- Holds one slotted optical switch beside a linear slide; three per slide, 3,000 a year.
- Datum: the slide's side face (y = 0, outward), the middle of its nut slot (z = 0), the switch's beam (x = 0).
- Slot: mouth 4.2 high, for M4 nuts. The switch's position must be adjustable along it.
- Switch: sits on a level face at z = 13.5. Two M3 screws from above at x = −7.5, y = 8 and 15; the screws reach 3 mm below that face. Body from x = −11.5 to 3.5; beyond it the socket runs on to 9.5 and the lead's plug to 20.
- A moving blade passes at z = 22.5 and above.
- The machine's surface lies at z = −12.5.
- Room outward: 25 mm from the slide's side.
- Load: the switch's few grams and an occasional knock. Indoor, dry.

A level face beside an upright one is an angle, and stock aluminium angle of 20 × 20 × 3 mm fits the room. Sawing 26 mm lengths and drilling them in a jig needs no tool of its own.

The upright leg has two 4.5 mm holes, 14 mm apart and 13.5 mm below the top, for M4 screws into nuts in the slot. Two screws keep the bracket from turning. Slackening them lets it slide, so the holes can be plain round ones.

The top leg has two M3 threads through its 3 mm, six turns each, which is enough for a switch of a few grams. They sit 3.75 mm off the bracket's middle, so the 26 mm length supports the switch's whole body, and all but the last 0.25 mm of its socket.

The lower edge ends 6 mm above the machine's surface. The pieces are tumbled and anodised.

CAD program (build123d, mm):

```python
"""Switch bracket. The leg along y lies on the slide's side, and the leg along z carries the switch.

The axes are not the brief's: here y runs down from the switch's level face, z outward from the slide's side,
and x from the bracket's middle, which lies at x = -3.75 in the brief.
"""

from build123d import *

WIDTH = 75
CLEAR = {3: 3.4, 4: 4.5, 5: 5.5}
LOW_SLOT_Z = 12.5
BEAM_Y = 49
BRACKET_LEG = 20  # angle 20 x 20 x 3
BRACKET_T = 3
BRACKET_L = 26
BRACKET_TOP = 26
BRACKET_PITCH = 14
SWITCH_HOLE = (-7.5, 3.5)
BRACKET_X = SWITCH_HOLE[0] / 2  # the bracket's middle, from the beam
SIDES = (-1, 1)
NY = (0, -1, 0)
PZ = (0, 0, 1)
BELOW = (Align.CENTER, Align.CENTER, Align.MAX)
BRACKET_SLOT_HOLES = [(e * BRACKET_PITCH / 2, BRACKET_TOP - LOW_SLOT_Z, BRACKET_T) for e in SIDES]
BRACKET_TAPS = [(SWITCH_HOLE[0] - BRACKET_X, 0, BEAM_Y - WIDTH / 2 + s * SWITCH_HOLE[1]) for s in SIDES]


def mouths(points, out):
    return Locations(*[Plane(p, z_dir=out).location for p in points])


def drill(points, out, d, depth):
    with mouths(points, out):
        Cylinder(d / 2, depth, align=BELOW, mode=Mode.SUBTRACT)


with BuildPart() as bracket:
    with BuildSketch(Plane.YZ):
        Rectangle(BRACKET_LEG, BRACKET_T, align=Align.MIN)
        Rectangle(BRACKET_T, BRACKET_LEG, align=Align.MIN)
    extrude(amount=BRACKET_L / 2, both=True)
    drill(BRACKET_SLOT_HOLES, PZ, CLEAR[4], BRACKET_T)
    drill(BRACKET_TAPS, NY, 3, BRACKET_T)  # tapped through

result = bracket.part
```
